Two energy chains on a gantry need something to lie in. Each chain is 70 mm wide and 40 mm high. Its lower run is 2,640 mm long and must be carried over its full length and kept from wandering sideways. Allow 4 kg/m for chain and leads together.

Three brackets, each 40 mm wide, carry the part. Measured from the middle bracket, the others stand at -1,300 and +1,300 mm. Every bracket has two M5 threads, 50 mm either side of the centre line. The chain's fixed end link sits over the bracket at +1,300 mm, on a second pair of M5 threads 11 mm either side. The run reaches from +1,320 to -1,320 mm.

The shop is dusty but dry. We build 80 of these a year.

Stiffness between brackets decides the section. A flat 2 mm sheet, 130 mm wide, would sag about 80 mm over 1,300 mm under 4 kg/m. With its sides folded up to 26 mm, the same sheet sags about 0.4 mm.

So it is a channel in 2 mm DC01, laser-cut, folded twice and powder coated. At 2,700 mm it runs past both ends of the chain. The inside is 126 mm wide, which keeps the bracket screws beside the 70 mm chain: at 50 mm from the centre line, a 9.5 mm head clears the chain by 10 mm. That holds only while the chain runs true: the sides stand 28 mm off it, and alone would let it wander onto the screw heads. So two guide angles run along the full length, 15 mm high, their upright legs 80 mm apart inside, which leaves the chain 5 mm on each side. They are of 1.5 mm DC01, which keeps their bends 1.5 mm clear of the screw heads; 2 mm sheet, with its larger bend, would leave 0.25 mm. Their 18 mm feet point outward and are spot-welded to the floor every 150 mm, before coating. The bracket screws go through feet and floor, 3.5 mm in all, so an M5 x 10 screw has 6.5 mm left for the bracket's thread.

The floor has three pairs of 5.5 mm holes for the brackets and one more pair, 22 mm apart, at the end. Through those the end link's screws go on into the bracket, so the chain's pull doesn't load the thin sheet. A row of 7 mm holes, 75 mm apart, runs along each side.

The part in CadQuery (millimetres):

```python
"""Chain tray."""

import cadquery as cq

TRAY_LENGTH, TRAY_WIDTH, TRAY_THICK = 2700, 130, 2
TRAY_LIP, TRAY_BOLTS, TRAY_ARMS = 26, 100, (-1300, 0, 1300)
TRAY_HOLE, TRAY_HOLE_PITCH, TRAY_HOLE_AT = 7, 75, 17  # the row along the chain trays' sides
CHAIN_BOLTS = 22
GUIDE_LENGTH, GUIDE_WIDTH, GUIDE_THICK = 2700, 18, 1.5
GUIDE_HEIGHT, GUIDES_APART = 15, 80  # two angles, with their feet outward
CLEAR = {4: 4.5, 5: 5.5, 6: 6.6, 8: 9, 10: 11, 12: 13.5, 16: 17.5}


def tray(points, side_holes):
    inside = (
        cq.Workplane("XY", origin=(0, 0, TRAY_THICK))
        .box(TRAY_LENGTH, TRAY_WIDTH - 2 * TRAY_THICK, TRAY_LIP - TRAY_THICK, centered=(True, True, False))
        .edges("|X and <Z")
        .fillet(1.5 * TRAY_THICK)
    )
    bolts = cq.Workplane("XY").pushPoints(points).circle(CLEAR[5] / 2).extrude(TRAY_THICK)
    row = (
        cq.Workplane("XZ", origin=(0, 0, TRAY_HOLE_AT))
        .rarray(TRAY_HOLE_PITCH, 1, side_holes, 1)
        .circle(TRAY_HOLE / 2)
        .extrude(TRAY_WIDTH, both=True)
    )
    return (
        cq.Workplane("XY")
        .box(TRAY_LENGTH, TRAY_WIDTH, TRAY_LIP, centered=(True, True, False))
        .edges("|X and <Z")
        .fillet(2.5 * TRAY_THICK)
        .cut(inside)
        .cut(bolts)
        .cut(row)
    )


def chain_guide():
    def block(radius):
        return (
            cq.Workplane("XY")
            .box(GUIDE_LENGTH, GUIDE_WIDTH, GUIDE_HEIGHT, centered=(True, False, False))
            .edges("|X and <Y and <Z")
            .fillet(radius)
        )

    inside = block(1.5 * GUIDE_THICK).translate((0, GUIDE_THICK, GUIDE_THICK))
    return block(2.5 * GUIDE_THICK).cut(inside).translate((0, GUIDES_APART / 2, TRAY_THICK))


def tray_bolts(arms):
    return [(x, s * TRAY_BOLTS / 2) for x in arms for s in (-1, 1)]


def make_chain_tray():
    """Its two guide angles, spot-welded in before coating, keep the chain off the bracket screws."""
    chain_bolts = [(TRAY_ARMS[-1], s * CHAIN_BOLTS / 2) for s in (-1, 1)]
    guide = chain_guide()
    bolts = (  # through feet and floor
        cq.Workplane("XY")
        .pushPoints(tray_bolts(TRAY_ARMS))
        .circle(CLEAR[5] / 2)
        .extrude(TRAY_THICK + GUIDE_THICK)
    )
    return (
        tray(chain_bolts, TRAY_LENGTH // TRAY_HOLE_PITCH)
        .union(guide)
        .union(guide.mirror("XZ"))
        .cut(bolts)
    )


result = make_chain_tray()
```
